We need a cross wall between the battery bay and the electronics bay of a small tracked robot. It ties the two side plates together and holds up the middle of the floor.

Take the floor's top face on the centreline as datum. The side plates' inner faces stand 71 mm to each side; the plates are 10 mm thick and will get pockets 2 mm deep, cut to suit your wall. One M4 x 20 countersunk screw comes through each plate, 25 mm up. The floor is 5 mm thick and is held by two M4 x 20 screws from below, 45 mm to each side. The wall's top must be level with the shelf's, 37 mm up, and takes a stick-on cable clip 10 mm square.

Floor and battery weigh about 1 kg and hang on six screws, of which two are here. Teams take the floor off often. Five walls a year.

A plain block does this: 146 mm long, 37 high and 10 thick, milled from PA6. The length is the 142 mm between the plates plus 2 mm into each pocket, so the pockets carry the shear and the screws only pull the plates in.

The 10 mm thickness leaves 3 mm of nylon on either side of an M4 thread and gives the cable clip its full seat.

Nylon threads that are used often want length. The floor screws reach 15 mm into the wall, so those holes are threaded 17 mm deep. The side screws pass 8 mm of plate at the pocket and reach 12 mm in, so theirs are threaded 14 mm. A static load of a few newtons a screw is slight for either.

The model, in FreeCAD:

```python
"""Bulkhead, drawn lying on its rear face: x runs across from the centreline, y up from the floor's top face. The height constants count from the ground, 49 mm below that face."""

import math
import FreeCAD as App
import Part
from FreeCAD import Vector

PITCH = {2: 0.4, 3: 0.5, 4: 0.7, 5: 0.8, 6: 0.75, 8: 1.25}  # M6 is a fine thread
DRILL_POINT = 118
HULL_Y, PLATE = 81, 10
INNER_Y = HULL_Y - PLATE
HULL_BOTTOM = 44
FLOOR = 5
FLOOR_SCREW_Y = 45
FLOOR_Z = HULL_BOTTOM + FLOOR
SHELF_TOP = 86
WALL_SCREW_Z = (55, 74)
HULL_SCREW = 20
DADO = 2
SPAN_Y = INNER_Y + DADO
SIDES = (-1, 1)


def tapped(at, along, m, thread):
    """A blind hole is drilled three pitches past its thread."""
    r = (m - PITCH[m]) / 2
    depth = thread + 3 * PITCH[m]
    point = r / math.tan(math.radians(DRILL_POINT / 2))
    mouth = Part.makeCylinder(m / 2, thread, at, along)
    core = Part.makeCylinder(r, depth - thread, at + along * thread, along)
    tip = Part.makeCone(r, 0, point, at + along * depth, along)
    return mouth.fuse([core, tip])


WALL_HEIGHT, END_THREAD = SHELF_TOP - FLOOR_Z, HULL_SCREW - PLATE + DADO + 2


def wall_holes():
    ends = [tapped(Vector(s * SPAN_Y, z - FLOOR_Z, PLATE / 2), Vector(-s, 0, 0), 4, END_THREAD) for s in SIDES for z in WALL_SCREW_Z[1:]]
    return ends + [tapped(Vector(s * FLOOR_SCREW_Y, 0, PLATE / 2), Vector(0, 1, 0), 4, HULL_SCREW - FLOOR + 2) for s in SIDES]


wall = Part.makeBox(2 * SPAN_Y, WALL_HEIGHT, PLATE, Vector(-SPAN_Y, 0, 0))
for hole in wall_holes():
    wall = wall.cut(hole)

result = wall.removeSplitter()
Part.show(result)
```
